This core lies inside the thick root of a propeller blade, whose PA6-GF30 skin is formed and fused over it; neither may have a wall over 4.5 mm. From the pivot's axis, the blade has a 14 mm hole in an eye 36 mm wide and 12 mm thick that runs from −18 to 27 mm. Its sections follow, each as distance, leading edge y and z, trailing edge y and z, thickness, camber: (12, 17.2, 0, −17.2, 0, 11, 0), (25, 17.8, 1, −18.4, −0.6, 13, 0), (39, 18.5, 3.7, −21.5, −5.8, 11.2, 0.5), (61, 23, 6.5, −32, −16, 8.6, 1.5), (92, 28, 7.2, −42, −21.5, 6.2, 2.2), (127, 28.5, 7.2, −42.5, −17, 4.6, 2.6). The blade pulls outward with 2.6 kN, outdoors; 400 cores are needed yearly.

The blade is 13 mm thick at its neck, so a centre of about a third brings all three layers under 4.5 mm. The core is 4.2 mm thick in the eye and 4.4 mm at the neck, which leaves 3.9 and 4.3 mm of skin on each side. Beyond the neck it follows the blade's mean line and thins to 1.4 mm at 127 mm, where the blade itself is 4.6 mm thick. That is measured upright, and the section leans by 16° there, so just past the core's end the wall is 4.6 × cos 16° = 4.4 mm, within the limit.

It is moulded in the skin's own PA6-GF30, so the two can fuse and shrink alike. In the eye it is 30 mm wide, so the skin closes round it by 3 mm, and its cheeks have 8° of draft.

The melt would push a loose core aside. The 14 mm hole and three 3 mm pips hold it; the pips reach the blade's surface on both sides. Two of them stand 112 mm out, which fixes the twist. But the mould touches only the pips' ends, so by themselves they would let the core swing sideways about its hole, and each degree would shift its outer end by 2.2 mm. So the outer pip nearer the leading edge has a hole in its lower end, 1.5 mm wide and 2 mm deep, for a pin in the skin's mould. That pin, asked of the blade's designer, is 1.2 mm thick and 1.8 mm high; its play of 0.15 mm all round takes up scatter in the core's shrinkage. The hole stays open in the blade's underside.

The part in CadQuery (millimetres):

```python
"""Shank core CCW."""

import cadquery as cq

BOLT_R = 43
ROOT_T = 12
ROOT_R, ROOT_LEN = 18, 27  # the eye of the blade's root
PIVOT_BUSH = (12, 14, 6, 20, 1)
BLADE_ROWS = (
    (55, 17.2, 0, -17.2, 0, 11, 0),
    (68, 17.8, 1, -18.4, -0.6, 13, 0),
    (82, 18.5, 3.7, -21.5, -5.8, 11.2, 0.5),
    (104, 23, 6.5, -32, -16, 8.6, 1.5),
    (135, 28, 7.2, -42, -21.5, 6.2, 2.2),
    (170, 28.5, 7.2, -42.5, -17, 4.6, 2.6),
    (210, 27.5, 6.6, -41, -11.5, 4.3, 2.8),
    (250, 25.5, 5.9, -38, -7.3, 4, 2.7),
    (290, 23, 5.1, -34.5, -4.4, 3.3, 2.5),
    (330, 20, 4.1, -30, -2.8, 2.8, 2.2),
    (362, 16.5, 3.2, -25.5, -2, 2.4, 1.8),
    (390, 12, 2.4, -20.5, -1.3, 2, 1.3),
    (408, 7, 1.7, -16, -0.7, 1.8, 0.8),
    (420, 1, 1, -12, -0.3, 1.5, 0.4),
)
AIRFOIL = ((0, 0), (0.03, 0.42), (0.1, 0.77), (0.3, 1), (0.55, 0.84), (0.8, 0.45), (1, 0))
EDGE_LAND, ROOT_LAND, ROOT_DRAFT = 0.8, 2.4, 8
CORE_SECTIONS = ((0.12, 0.86, 3.8), (0.1, 0.84, 4.4), (0.08, 0.82, 4.4), (0.06, 0.78, 3.8), (0.11, 0.66, 2.4), (0.2, 0.5, 1.4))
CORE_R, CORE_T, CORE_PIP_D, CORE_PIPS = 15, 4.2, 3, ((14, 0), (112, 10), (112, -6))  # the pips and the pivot hole place it in the second mould
PIN_HOLE_D, PIN_HOLE_TOP = 1.5, 1.65  # 2 mm deep in the lower end of an outer pip: a pin in the second mould stops the core's swing about the pivot hole


def blade_skin(radius, lead_y, lead_z, trail_y, trail_z, thickness, camber, side):
    """Points on the upper (side 1) or lower skin (-1) of a section, or on its mean line (0)."""
    return [
        cq.Vector(radius - BOLT_R, lead_y + (trail_y - lead_y) * f, lead_z + (trail_z - lead_z) * f + 4 * camber * f * (1 - f) + side * (EDGE_LAND + (thickness - EDGE_LAND) * full) / 2)
        for f, full in AIRFOIL
    ]


def blade_section(row):
    """A cambered section whose edges end in a small land, where the mould parts."""
    upper, lower, steps = blade_skin(*row, 1), blade_skin(*row, -1), [f for f, _ in AIRFOIL]
    return cq.Wire.assembleEdges([
        cq.Edge.makeSpline(upper, parameters=steps),
        cq.Edge.makeLine(upper[-1], lower[-1]),
        cq.Edge.makeSpline(lower, parameters=steps),
        cq.Edge.makeLine(lower[0], upper[0]),
    ])


def core_row(row, begin, end, thickness):
    """The core's section lies on a part of the blade's mean line."""
    radius, lead_y, lead_z, trail_y, trail_z, _, camber = row
    lead, trail = ((lead_y + (trail_y - lead_y) * f, lead_z + (trail_z - lead_z) * f + 4 * camber * f * (1 - f)) for f in (begin, end))
    return radius, *lead, *trail, thickness, camber * (end - begin) ** 2


CORE_ROWS = [core_row(row, *section) for row, section in zip(BLADE_ROWS, CORE_SECTIONS)]


def blade_form(rows=BLADE_ROWS, radius=ROOT_R, thickness=ROOT_T):
    """A flat, drafted root that runs into a loft."""
    middle, length = (ROOT_LEN - ROOT_R) / 2, ROOT_LEN - ROOT_R + 2 * radius
    land = cq.Workplane("XY", origin=(middle, 0, 0)).slot2D(length, 2 * radius).extrude(ROOT_LAND / 2, both=True)
    cheek = (
        cq.Workplane("XY", origin=(middle, 0, ROOT_LAND / 2))
        .slot2D(length, 2 * radius)
        .extrude((thickness - ROOT_LAND) / 2, taper=ROOT_DRAFT)
    )
    blade = cq.Solid.makeLoft([blade_section(row) for row in rows])
    return land.union(cheek).union(cheek.mirror("XY")).union(cq.Workplane(obj=blade))


def core_with_pips():
    pips = cq.Workplane("XY").pushPoints(CORE_PIPS).circle(CORE_PIP_D / 2).extrude(2 * ROOT_T, both=True)
    return blade_form(CORE_ROWS, CORE_R, CORE_T).union(pips)


pivot = PIVOT_BUSH[1]
below = cq.Workplane("XY", origin=(0, 0, -ROOT_T))

result = (
    core_with_pips()
    .intersect(blade_form())
    .cut(below.circle(pivot / 2).extrude(2 * ROOT_T))
    .cut(below.pushPoints([CORE_PIPS[1]]).circle(PIN_HOLE_D / 2).extrude(ROOT_T + PIN_HOLE_TOP))
)
```
